The lowest member of a sideboard's roll-up shutter takes the hand's 25 N lift, pushes the 6 mm slats above it, and lands on two rubber buffers 200 mm either side of its middle. Its ends run in tracks 7 mm wide and 6 deep in two uprights 573 mm apart, and it has to be put in from the front after these are fixed. Heights are from its lower edge: a canvas 560 mm wide comes down from the slats' backs and is clamped to its rear face by a bead from 9 to 31 mm, with 3 × 16 screws at ±140 and ±250 from the middle, 18 up, that enter by 7.5 mm, while M4 screws for a pull pass through at ±32, 26 up; 300 are made a year.

The rail needs more thickness than a slat to hold screws, yet its ends must run in the slats' track. I make it of teak, 13 mm thick and 39 high, ripped to section, with each end routed to a tongue 6 mm thick. The bead's pilot holes are 8.5 mm deep and stay 4.5 mm short of the show face.

Over the tongues it measures 582.5 mm. Held aslant it passes between the uprights, and as it swings level its diagonal of √(582.5² + 39²) = 583.8 mm clears the 585 mm between the track floors. The shoulders are 570 mm apart and clear each upright by 1.5 mm.

The top 10 mm of the rear face slopes from 13 to 6 mm, so the canvas comes down from the slats without a sharp step. The front upper edge is eased by 1 mm.

The part in CadQuery (millimetres):

```python
"""Lead rail. Its show face lies on y = 0; each end is rebated to a tongue as thick as a slat."""

import cadquery as cq

WIDTH = 1200
UPRIGHT = 18  # thickness of the case's ends and divider
HOUSING = 6  # depth of the grooves in the uprights
INSIDE = WIDTH / 2 - UPRIGHT
BAY = INSIDE - UPRIGHT / 2
SHORT_SCREW_L = 16
PILOT = 2.1
TIP_ROOM = 1
SLAT_T = 6
END_PLAY = 1.5
SLAT_L = BAY + 2 * HOUSING - END_PLAY
RAIL_H = 39
RAIL_T = 13
RAIL_EASE = 1
RAIL_L, RAIL_SPAN = BAY - 2 * END_PLAY, SLAT_L - 1  # between the shoulders and over the tongues, which swing into the tracks from the front
RAIL_BEVEL = 10  # so high is the slope that leads the canvas from the slats to the rail's back
CANVAS_T = 0.5
BEAD_T = 8
BEAD_SCREW_X, BEAD_SCREW_Z = (-250, -140, 140, 250), 18
PULL_CENTRES = 64
PULL_Z = 26
M4_CLEAR = 4.5


def strip(section, length):
    """A length of one section along x."""
    return cq.Workplane("YZ").polyline(section).close().extrude(length / 2, both=True)


RAIL_SECTION = [(0, 0), (RAIL_T, 0), (RAIL_T, RAIL_H - RAIL_BEVEL), (SLAT_T, RAIL_H), (RAIL_EASE, RAIL_H), (0, RAIL_H - RAIL_EASE)]
PULL_X = (-PULL_CENTRES / 2, PULL_CENTRES / 2)
BEAD_PILOT_DEEP = SHORT_SCREW_L - BEAD_T - CANVAS_T + TIP_ROOM

rebates = (
    cq.Workplane("XY")
    .pushPoints([(s * RAIL_SPAN / 2, RAIL_T) for s in (-1, 1)])
    .box(RAIL_SPAN - RAIL_L, 2 * (RAIL_T - SLAT_T), 2 * RAIL_H)
)
back = cq.Workplane("XZ", origin=(0, RAIL_T, 0))  # looks into the rail from behind

rail = (
    strip(RAIL_SECTION, RAIL_SPAN)
    .cut(rebates)
    .copyWorkplane(back)
    .pushPoints([(x, PULL_Z) for x in PULL_X])
    .circle(M4_CLEAR / 2)
    .cutBlind(RAIL_T)
    .copyWorkplane(back)
    .pushPoints([(x, BEAD_SCREW_Z) for x in BEAD_SCREW_X])
    .circle(PILOT / 2)
    .cutBlind(BEAD_PILOT_DEEP)
)

result = rail
```
